We need the lowest plate of a small training quadcopter, 1,500 a year. It carries four arms from below and the camera's two side plates at the nose.

Datum: frame centre, x to the tail, y to the side.
- Arm screws: M3 at (±20, ±25), M2 at (±10, ±10). The arms run out at 51.5° to the centre line.
- Control board screws pass through: M2 at (±12.75, ±12.75).
- Camera plates stand on top: M2 at x = -45.3 and -36.7, y = ±12.75.
- A soft bumper fits round each front corner and must not turn on its screw. Its walls need the plate to stay within x = -50 and y = ±16 there.

At full thrust each arm pushes down with 29 N near its M2 screw. Students lay bare wires on the plate, so it must not conduct. It lands on damp grass. Every gram counts, and the price is tight.

Bare wires and a tight price rule out carbon laminate, so the plate is 2 mm phenolic, drilled and routed in one set-up.

It reaches from the camera to the rear arm screws, 74 mm long and 58 mm wide. Between the two rear arms nothing needs support, so the edge is cut back to x = 18.6. Ears run out along the arms to back them past the M3 screws.

Windows take out mass and leave a 3.6 mm rib along the centre line ahead of the arms. No inside corner is tighter than 0.8 mm, so a 1.6 mm cutter does them all.

The nose is forked. Each prong is a tab with angled corners, 15.8 mm out at its widest, and the bumper's walls bear on its straight edges and cannot turn. Holes are 2.2 mm for M2 and 3.2 mm for M3, a fine clearance that keeps the arms in position.

The model, in CadQuery:

```python
"""Bottom plate."""

import cadquery as cq

PLATE = 2  # thickness
M2_CLEAR, M3_CLEAR = 2.2, 3.2  # ISO 273, fine
SMALL_BOARD, LARGE_BOARD = 20, 25.5  # standard 20 x 20 and 25.5 x 25.5 board patterns, M2
POST_SPAN = (40, 50)
CAGE_Y = 12.75
CAGE_FEET_X = (-45.3, -36.7)
QUADRANTS = [(1, 1), (-1, 1), (-1, -1), (1, -1)]


def pattern(span_x, span_y, centre_x=0):
    """The four corners of a rectangle on the centre line."""
    return [(centre_x + sx * span_x / 2, sy * span_y / 2) for sx, sy in QUADRANTS]


def across(corners):
    """The same corners on the other side of the centre line, in the same sense."""
    return [(x, -y, r) for x, y, r in reversed(corners)]


def ahead(corners):
    """The same corners mirrored from tail to nose, in the same sense."""
    return [(-x, y, r) for x, y, r in reversed(corners)]


def whole(half):
    """A symmetric outline from one half."""
    return half + across(half)


def pair(corners):
    return [corners, across(corners)]


POSTS = pattern(*POST_SPAN)
NUTS = pattern(SMALL_BOARD, SMALL_BOARD)
BOARD_HOLES = pattern(LARGE_BOARD, LARGE_BOARD)
CAGE_FEET = [(x, side * CAGE_Y) for x in CAGE_FEET_X for side in (-1, 1)]
WINDOW_R = 0.8  # the least inside radius
SIDE_Y = 19.8
LOW_EAR = [(24.2, 26.8, 0.8), (21.2, 29.1, 0.8), (16, 29.1, 3.3), (16, 25.3, 1.1), (11.7, SIDE_Y, 2)]
OPEN_END = [(18.6, 18.2, 3), (20.7, 20.9, 1.1), (24.2, 21.2, 3)]  # where a lower plate ends between two arms
FORK_X = -49.8
BUMPER_TAB = [(-40.2, 14.4, 1.2), (-42.2, 15.8, 1.2), (-47.8, 15.8, 1.5), (FORK_X, 14, 1.5)]  # a bumper sits round it
BOTTOM_NOSE = [(-24.2, 15.4, 8), (-38.4, 15.4, 1.5), *BUMPER_TAB, (FORK_X, 10.8, 1.2), (-47.5, 8.5, 1.5)]
BOTTOM_OUTLINE = whole(OPEN_END + LOW_EAR + ahead(LOW_EAR) + BOTTOM_NOSE)
CENTRE_WINDOW = whole([(6, 6, 2.5), (-6, 6, 2.5)])
SIDE_WINDOW = [(5.2, 9.7, 2), (8.6, 17, 2), (-8.6, 17, 2), (-5.2, 9.7, 2)]
INNER_SLOT = whole([(10.9, 6, 1.1), (8.5, 6, 1.1)])
OUTER_SLOT = whole([(16, 11.4, WINDOW_R), (13.3, 7.6, 1.5)])
CENTRE_BAY = [CENTRE_WINDOW, *pair(SIDE_WINDOW), INNER_SLOT, ahead(INNER_SLOT), OUTER_SLOT, ahead(OUTER_SLOT)]
SPINE = 1.8  # half the width of the rib along the centre line
BOTTOM_WINDOWS = CENTRE_BAY + [
    *pair([(-18.6, SPINE, WINDOW_R), (-18.6, 13, 1), (-22, 16, 1), (-26.2, 11.2, 1), (-21.7, SPINE, WINDOW_R)]),
    *pair([(-25.3, SPINE, WINDOW_R), (-28.9, 10.3, 1), (-33.5, 10.3, 1), (-37.1, SPINE, WINDOW_R)]),
    whole([(-40, 5.6, 1), (-43.4, 5.6, 1)])]  # under the camera


def outline(corners):
    """A sketch through corners (x, y, radius)."""
    points = [(x, y) for x, y, _ in corners]
    sketch = cq.Sketch().polygon(points + points[:1])
    for x, y, radius in corners:
        if radius:
            sketch.reset().vertices(cq.selectors.NearestToPointSelector((x, y, 0))).fillet(radius)
    return sketch.reset()


def outlines(shapes):
    return [outline(corners) for corners in shapes]


windows = cq.Workplane("XY").placeSketch(*outlines(BOTTOM_WINDOWS)).extrude(PLATE)

result = (
    cq.Workplane("XY")
    .placeSketch(outline(BOTTOM_OUTLINE))
    .extrude(PLATE)
    .cut(windows)
    .pushPoints(POSTS)
    .circle(M3_CLEAR / 2)
    .cutThruAll()
    .pushPoints(NUTS + BOARD_HOLES + CAGE_FEET)
    .circle(M2_CLEAR / 2)
    .cutThruAll()
)
```
